The front door of a plate sealer rides on its drawer. This bracket joins the two, 300 a year.

Datum: the door's rear face is y 0, with y to the rear; the underside of the drawer's tray is z 0; x 0 is the middle. The door reaches from z −9 to +159 and has M3 threads at x ±35, z 37 and 107. The tray is 6 mm thick, starts at y 6 and has M4 threads at x ±30, y 20.

The door has only 1 mm of gap round it in the front panel, so the fitter must be able to centre it.

Under the tray, two rails begin at y 37, and a fixed deck lies at z −13. With the drawer shut, a guard stands at y 9.5 above z 80. The opening below it is 101 mm wide.

If the closing door catches a hand, the drawer pulls with 39 N, at worst at the door's top edge. Room air, some ethanol from wiping.

Door and tray meet at a right angle, so the bracket is one L of 3 mm DC01 steel, 90 mm wide, laser-cut, bent and zinc plated against rust.

The foot goes under the tray and ends at y 32, 5 mm before the rails. The bend's inside radius is 3 mm and ends at y 6, just where the tray starts, so the tray lies on flat metal. The upright reaches z 117, 10 mm past the upper door screws. It stays thin enough for their heads to clear the guard.

A 39 N pull at the door's top acts about 160 mm above the foot. The weakest section is the foot at its two 4.5 mm holes: 39 × 160 / (81 × 3² / 6) = 51 MPa. In 2 mm sheet it would be 116 MPa, too near DC01's yield of about 140.

The holes are 3.4 mm for M3 and 4.5 mm for M4. Their play lets the fitter centre the door before tightening.

The model, in OpenSCAD:

```openscad
// Door bracket.

$fn = 96;

THICK = 10;
CLEAR_3 = 3.4;
CLEAR_4 = 4.5;
DOOR_T = 8;
DECK_Z = 60;
RAIL_H = 13;
TRAY_Z = DECK_Z + THICK + RAIL_H;
BRACKET_T = 3;
BRACKET_W = 90;
BRACKET_TOP = 200;
BRACKET_SCREWS = [[-30, 28], [30, 28]];
BRACKET_R = 2 * BRACKET_T;  // outside of the bend
BRACKET_FOOT = 26;          // straight part of the foot
DOOR_SCREWS = [for (x = [-35, 35], z = [120, 190]) [x, z]];
eps = 0.01;

function arc(centre, r, from, to, steps = $fn / 4) =
    [for (k = [0 : steps])
        let (a = from + (to - from) * k / steps)
        centre + r * [cos(a), sin(a)]];

// Bent sheet seen from the right: door leaf up, foot towards +y
module side() {
    top = BRACKET_TOP - TRAY_Z;
    centre = [BRACKET_R, BRACKET_R - BRACKET_T];
    end = BRACKET_R + BRACKET_FOOT;
    polygon(concat(
        [[0, top]],
        arc(centre, BRACKET_R, 180, 270),
        [[end, -BRACKET_T], [end, 0]],
        arc(centre, BRACKET_R - BRACKET_T, 270, 180),
        [[BRACKET_T, top]]
    ));
}

module bracket() {
    difference() {
        rotate([90, 0, 90])
            linear_extrude(BRACKET_W, center = true)
                side();

        for (p = BRACKET_SCREWS)
            translate([p[0], p[1] - DOOR_T, -BRACKET_T - eps])
                cylinder(d = CLEAR_4, h = BRACKET_T + 2 * eps);

        for (p = DOOR_SCREWS)
            translate([p[0], -eps, p[1] - TRAY_Z])
                rotate([-90, 0, 0])
                    cylinder(d = CLEAR_3, h = BRACKET_T + 2 * eps);
    }
}

bracket();
```
